A spraying drone carries two satellite receivers, each on a short post above a rear arm. Heights are from the arm's axis.

- Below: a clamp with a blind hole, 8.3 mm across and 13 mm deep, whose mouth is at 33 mm.
- Above: the receiver, 62 mm across and 45 g, with an M5 thread 8 mm deep in its underside, which is flat for 46 mm across and slopes up by 4 mm from there to the rim.
- The receiver contains a compass. It must be screwed tight and still end up facing a set heading, and nothing near it may be magnetic.
- Under the receiver, the body's cover reaches a height of 38 mm. To come off, it first lifts straight up by 49.8 mm, moves forward by 12 mm, rises by another 2.3 mm and then moves on forward from under the receiver.
- Vibration, spray, and hands that grab it.

600 posts a year.

The cover sets the height. Lifted, it reaches 38 + 49.8 = 87.8 mm, so the post stands 55 mm out of its clamp and carries the receiver at 88 mm. That clears by only 0.2 mm. Its second rise takes the cover to 90.1 mm, but by then it is under little more than the receiver's sloping rim, which it clears by less than 0.1 mm. So a cover on the large side must be pressed in a little as it passes; but every millimetre more would make the post whip more in vibration.

A tightened thread stops at whatever angle it likes, which a compass can't accept. So only the top is threaded: a 7 mm M5 stud with a shoulder, on which the receiver is screwed tight. The foot is plain, 8 mm across and 13 mm long. It is glued into the clamp's 8.3 mm hole and turned to the heading before the glue sets.

Aluminium keeps the compass undisturbed. The post is turned from bar, with a 1.5 mm wide relief behind the thread so that the receiver seats flat on the shoulder, and a small bevel at the foot. It is anodised with the thread masked.

CAD program (FreeCAD, mm):

```python
"""Mast. z = 0 is the mouth of the clamp's hole, 33 mm above the arm's axis."""

import FreeCAD as App
import Part
from FreeCAD import Vector

LEAD_IN = 0.3
RELIEF_D, RELIEF_W = 3.9, 1.5  # behind an M5 thread
MAST_D = 8
MAST_L = 55
MAST_STUD = 7


def half_section(points):
    """The face to revolve: (radius, z) for an upright piece."""
    corners = [Vector(r, 0, z) for r, z in points]
    return Part.Face(Part.makePolygon(corners + corners[:1]))


MAST_SOCKET = 13
MAST_END = [(1.9, MAST_STUD), (2.5, MAST_STUD - 0.6), (2.5, RELIEF_W), (RELIEF_D / 2, RELIEF_W), (RELIEF_D / 2, 0), (MAST_D / 2, 0)]  # radius, and height over the shoulder

mast = half_section([(0, -MAST_SOCKET), (MAST_D / 2 - LEAD_IN, -MAST_SOCKET), (MAST_D / 2, LEAD_IN - MAST_SOCKET),
                     *[(r, MAST_L + h) for r, h in MAST_END[::-1]], (0, MAST_L + MAST_STUD)]).revolve(Vector(0, 0, 0), Vector(0, 0, 1), 360)

result = mast
Part.show(result)
```
